Each side of a drone's V-tail has a fixed panel in two lengths, with a control surface hinged behind it. This is the outer length, and the same piece has to serve left and right. s is the distance along the panel from the tail tube's axis, y the distance behind the nose.
- From s 153 to 260. Given symmetrical section, 9% thick: y 868 to 975 at the inner end, 910 to 989 at the outer, where a tip is glued on.
- A 4 mm spar enters at y 921, runs outward swept back 10°, and ends near s 256.
- The inner length has a peg 4 mm across and 3 long at y 893.
- The hinge line runs from y 941 at s 153 to y 958 at s 250, where the moving surface's space ends. One polyester leaf, 20 × 25 × 0.15 mm, at s 215.
- Air load about 2 N.
- 200 a year, very light.

With 2 N on it, the panel is a fairing round its spar. It is foaming PLA with a 0.85 mm skin, standing on its 1 mm outer rib to print.

The section is only 7 to 10 mm thick, so a separate sleeve would save little. The 4.3 mm spar bore runs in a strip 6 mm wide that joins both skins and stiffens them. The peg and the spar, 28 mm apart at the seam, fix the panel's angle to the inner length. The peg's hole sits in solid material with 45° sides, so it needs no support.

Behind, the panel ends 0.8 mm ahead of the hinge line in a 1 mm wall. A 2.4 mm thick pad there holds the leaf's slot. Past s 250.5 the section runs to its full chord, which closes off the moving surface's end and gives the tip a whole face for glue. All of it is symmetrical about the chord plane, so turning it over makes the other side.

The part in CadQuery (millimetres):

```python
"""Tail panel outer."""

import math
import cadquery as cq

FAR = 1100
SKIN = 0.85
RIB = 1.0
SLIDE_FIT = 0.3
GLUE_FIT = 0.2
END_ROOM = 0.4  # at each end of a sawn tube
PEG_D, PEG_L = 4, 3  # locate the glued seams
TAIL_FOIL = ((0.023, 0.04, 0.06, 0.05, 0.038), (-0.023, -0.04, -0.06, -0.05, -0.038))
TRAILING_EDGE = 1.0
TAIL_STUB, TAIL_SEAM, TAIL_END = 30, 153, 260
TAIL_ROOT_CHORD, TAIL_END_CHORD = (809, 956), (910, 989)
TAIL_SPAR_D, TAIL_SPAR = 4, (-20, -37, 255)  # ahead of the hinge, start, length
TAIL_PEG_Y = 893
RUDDER_END = 250.5
RUDDER_AT = (38, 921, 0)
RUDDER_SWEEP = 10
RUDDER_LEAF = 180
HINGE_GAP = 0.8
NOSE_FLAT = 1.2
LEAF_W, LEAF_L, LEAF_T = 20, 25, 0.15
LEAF_FREE, LEAF_MOUTH = 4, 0.8  # the unglued length that bends
SWEEP = math.radians(RUDDER_SWEEP)
RUDDER_HINGE = cq.Plane(RUDDER_AT, (math.cos(SWEEP), math.sin(SWEEP), 0), (0, 0, 1))
X = cq.Vector(1, 0, 0)


def tail_row(x):
    front, back = (a + (b - a) * x / TAIL_END for a, b in zip(TAIL_ROOT_CHORD, TAIL_END_CHORD))
    upper, lower = ([h * (back - front) for h in side] for side in TAIL_FOIL)
    return (x, front, back, 0, *upper, TRAILING_EDGE / 2, *lower, -TRAILING_EDGE / 2)


def spot(row, t):
    """A point of a section: t is 0 at the leading edge, 1 at the upper and -1 at the lower trailing edge."""
    heights, t = (row[3], *(row[4:10] if t > 0 else row[10:])), abs(t)
    z = sum(math.comb(6, i) * t ** i * (1 - t) ** (6 - i) * h for i, h in enumerate(heights))
    return cq.Vector(row[0], row[1] + (row[2] - row[1]) * t * t, z)


def outline(row):
    ys = [row[1] + (row[2] - row[1]) * i * (i - 1) / 30 for i in range(7)]
    upper, lower = (
        [cq.Vector(row[0], y, z) for y, z in zip(ys, (row[3], *side))] for side in (row[4:10], row[10:])
    )
    return cq.Wire.assembleEdges([
        cq.Edge.makeBezier(upper),
        cq.Edge.makeLine(upper[-1], lower[-1]),
        cq.Edge.makeBezier(lower[::-1]),
    ])


def inset(row, wall, nose, tail):
    """The section a wall further in, from `nose` behind the leading edge to `tail` before the trailing edge."""
    chord, count = row[2] - row[1], 14
    first, last = math.sqrt(nose / chord), math.sqrt(1 - tail / chord)

    def inside(t):
        along = spot(row, t + 0.01) - spot(row, t - 0.01)
        return spot(row, t) - X.cross(along).normalized() * wall

    upper, lower = (
        [inside(s * (first + (last - first) * k / count)) for k in range(count + 1)] for s in (1, -1)
    )
    parameters = [float(k) for k in range(count + 1)]
    return cq.Wire.assembleEdges([
        cq.Edge.makeSpline(upper, parameters=parameters),
        cq.Edge.makeLine(upper[-1], lower[-1]),
        cq.Edge.makeSpline(lower[::-1], parameters=parameters),
        cq.Edge.makeLine(lower[0], upper[0]),
    ])


def hinge_block(x, y, length, width, height):
    """A box in the hinge's frame, centred on x, y."""
    return cq.Workplane(RUDDER_HINGE).center(x, y).box(length, width, height)


def behind_hinge(wall=0):
    front = -HINGE_GAP - wall
    return hinge_block(0, (front + 100) / 2, 2 * FAR, 100 - front, 60)


spar_y, spar_x, spar_l = TAIL_SPAR

# Solid between the skins round the seam's peg, with an arch of 45 degrees on each side
near, far = PEG_L + RIB, PEG_L + RIB + 20
peg_seat = (
    cq.Workplane("XZ")
    .workplane(offset=-TAIL_PEG_Y)
    .polyline([(TAIL_SEAM + s * u, s * v) for s in (1, -1) for u, v in ((far, -20), (near, 0), (far, 20))])
    .close()
    .extrude(PEG_D, both=True)
)

# Solid round the leaf's slot at the hinge, with ends at 45 degrees
pad_w, pad_reach = LEAF_W + 3, LEAF_L / 2 + 1.5
leaf_pad = (
    cq.Workplane(RUDDER_HINGE)
    .center(RUDDER_LEAF, 0)
    .polyline([
        (-pad_w / 2 - pad_reach, 0),
        (-pad_w / 2, -pad_reach),
        (pad_w / 2, -pad_reach),
        (pad_w / 2 + pad_reach, 0),
    ])
    .close()
    .extrude(NOSE_FLAT, both=True)
)

room = (
    cq.Workplane(obj=cq.Solid.makeLoft(
        [inset(tail_row(x), SKIN, 2, 11) for x in (TAIL_STUB + RIB, TAIL_END - RIB)], True
    ))
    .cut(behind_hinge(RIB))
    .cut(hinge_block(spar_x + (spar_l + 5) / 2, spar_y, spar_l + 5, TAIL_SPAR_D + SLIDE_FIT + 2 * SKIN, 2 * FAR))
    .cut(peg_seat)
    .cut(leaf_pad)
)

rudder_bay = behind_hinge().intersect(cq.Workplane("YZ").rect(2 * FAR, 2 * FAR).extrude(RUDDER_END))

spar_start = RUDDER_HINGE.toWorldCoords((spar_x - 0.25, spar_y, 0))
spar_bore = (
    cq.Workplane(cq.Plane(spar_start, (0, 0, 1), RUDDER_HINGE.xDir))
    .circle((TAIL_SPAR_D + SLIDE_FIT) / 2)
    .extrude(spar_l + 0.25 + END_ROOM)
)

peg_hole = (
    cq.Workplane("YZ", origin=(TAIL_SEAM, TAIL_PEG_Y, 0))
    .circle((PEG_D + GLUE_FIT) / 2)
    .extrude(PEG_L + END_ROOM)
)

fin = (
    cq.Workplane(obj=cq.Solid.makeLoft([outline(tail_row(x)) for x in (TAIL_SEAM, TAIL_END)], True))
    .cut(rudder_bay)
    .cut(room)
    .cut(spar_bore)
    .cut(hinge_block(RUDDER_LEAF, 0, LEAF_W + 1, LEAF_L + 1, LEAF_T + GLUE_FIT))
    .cut(hinge_block(RUDDER_LEAF, 0, LEAF_W + 1, LEAF_FREE, LEAF_MOUTH))
    .cut(peg_hole)
)

result = fin
```
